Please design the side wall of a small tracked robot's welded hull. We need 300 a year, and one design must serve left and right.

Positions are in mm forward of the rear plate's face, then up from the ground. The wall closes the ends of 2 mm wrapped sheets, whose outer bends have a 4 mm radius. Their outside runs through (5, 170), (5, 416), (945, 416), (1170, 275), (1170, 165), (1095, 110) and (55, 110).

At (1080, 215) a drive housing with a 79.8 spigot enters a ring welded inside, which locates it. Six M8 screws on a 105 circle hold it, the first level with the centre. Axles pass at (830, 147) and (470, 147), located by 20 mm holes in welded doublers. A third wheel's rail is welded on outside at (182, 147). Inside, the hull's framing has two upright 4 mm ribs at each wheel, one on either side of its axle, up to 18 deep and welded to wall, floor and deck.

Basket bolts meet M10 weld nuts with 12.3 x 1 collars at (960, 380), (675, 380), (390, 380), (105, 380) and (55, 337).

Each wheel gives 1,850 N, 90 mm outboard. The basket puts 3,300 N on each wall. Mud and water stay out.

The wall has to close the hull, carry overhung wheels and take the basket's bolts. I make it as one flat laser-cut blank in 2.5 mm S355, which welds to the wrapped sheets and needs no bending. A flat blank also turns over to serve the other side.

The outline follows the wrap's outside, with 4 mm corner radii to match its bends. Each wheel brings 1,850 x 0.09 = 167 Nm, too much for bare sheet, so the doublers and the hull's framing must spread it.

The holes leave location to the thicker parts: 81 mm round the housing's spigot, 9 mm for its screws and 21 mm behind the doublers' holes. The five nut holes are 12.5 mm. Shared evenly, the basket load is 660 N a bolt, or 660 / (12.3 x 1) = 54 MPa in bearing on the nut's collar.

There is no hole at the third wheel. Its rail is welded on outside, so the wall stays closed there.

CAD program (build123d, mm):

```python
"""Hull side. X runs rearward from the rear plate's face, so positions forward of it are negative; Y is up from the ground, and Z is the thickness."""

from math import cos, radians, sin, tau
from build123d import *

CLEAR = {3: 3.4, 4: 4.5, 5: 5.5, 6: 6.6, 8: 9, 10: 11, 12: 13, 20: 21, 22: 22.5}  # clearance holes
WELD_NUT_HOLE = {8: 10.5, 10: 12.5}  # DIN 929
BEND_R = {1.5: 2, 2: 2, 2.5: 3, 3: 3, 5: 6}  # inside radius by thickness
SIDE_T, SKIN_T = 2.5, 2
BELLY_Z, DECK_Z = 110, 416
GAP = 2
COVER_T = 3
REAR_X, BROW_X, NOSE_X = -(GAP + COVER_T), -945, -1170
NOSE_ANGLE = 32
NOSE_LENGTH = (BROW_X - NOSE_X) / cos(radians(NOSE_ANGLE))
NOSE_Z = DECK_Z - NOSE_LENGTH * sin(radians(NOSE_ANGLE))
CHIN_Z, CHIN_X, HEEL_X, HEEL_Z = 165, -1095, -55, 170  # the belly's two chamfers
HULL_CORNERS = [(REAR_X, HEEL_Z), (REAR_X, DECK_Z), (BROW_X, DECK_Z), (NOSE_X, NOSE_Z), (NOSE_X, CHIN_Z), (CHIN_X, BELLY_Z), (HEEL_X, BELLY_Z)]
BELT_T = 10
CLEAT_HEIGHT = 8
STUD_HEIGHT = 4
WHEEL_R = 125
WHEEL_X = (-830, -470, -170)
WHEEL_Z = WHEEL_R + BELT_T + CLEAT_HEIGHT + STUD_HEIGHT
SPROCKET_X = -1080
SPROCKET_Z = 215
SPIGOT_D = 80
HOUSING_PCD = 105
BEAM_BOLTS = [(-960 + 285 * k, 380) for k in range(4)] + [(-55, 337)]


def outline(corners, plane=Plane.XY):
    """A polygon; a third number rounds that corner."""
    with BuildSketch(plane) as sketch:
        Polygon(*[corner[:2] for corner in corners], align=None)
        for x, y, radius in (corner for corner in corners if len(corner) == 3):
            fillet(sketch.vertices().sort_by_distance((x, y, 0))[0], radius)
    return sketch.sketch


def circle_of(d, count, start=0):
    return [(d / 2 * cos(radians(start) + tau * k / count), d / 2 * sin(radians(start) + tau * k / count)) for k in range(count)]


with BuildPart() as side:
    extrude(outline([(*corner, BEND_R[SKIN_T] + SKIN_T) for corner in HULL_CORNERS]), SIDE_T, dir=(0, 0, 1))
    with Locations((SPROCKET_X, SPROCKET_Z)):
        Hole(SPIGOT_D / 2 + 0.5)
        with Locations(circle_of(HOUSING_PCD, 6)):
            Hole(CLEAR[8] / 2)
    with Locations([(x, WHEEL_Z) for x in WHEEL_X[:2]]):
        Hole(CLEAR[20] / 2)
    with Locations(BEAM_BOLTS):
        Hole(WELD_NUT_HOLE[10] / 2)

result = side.part
```
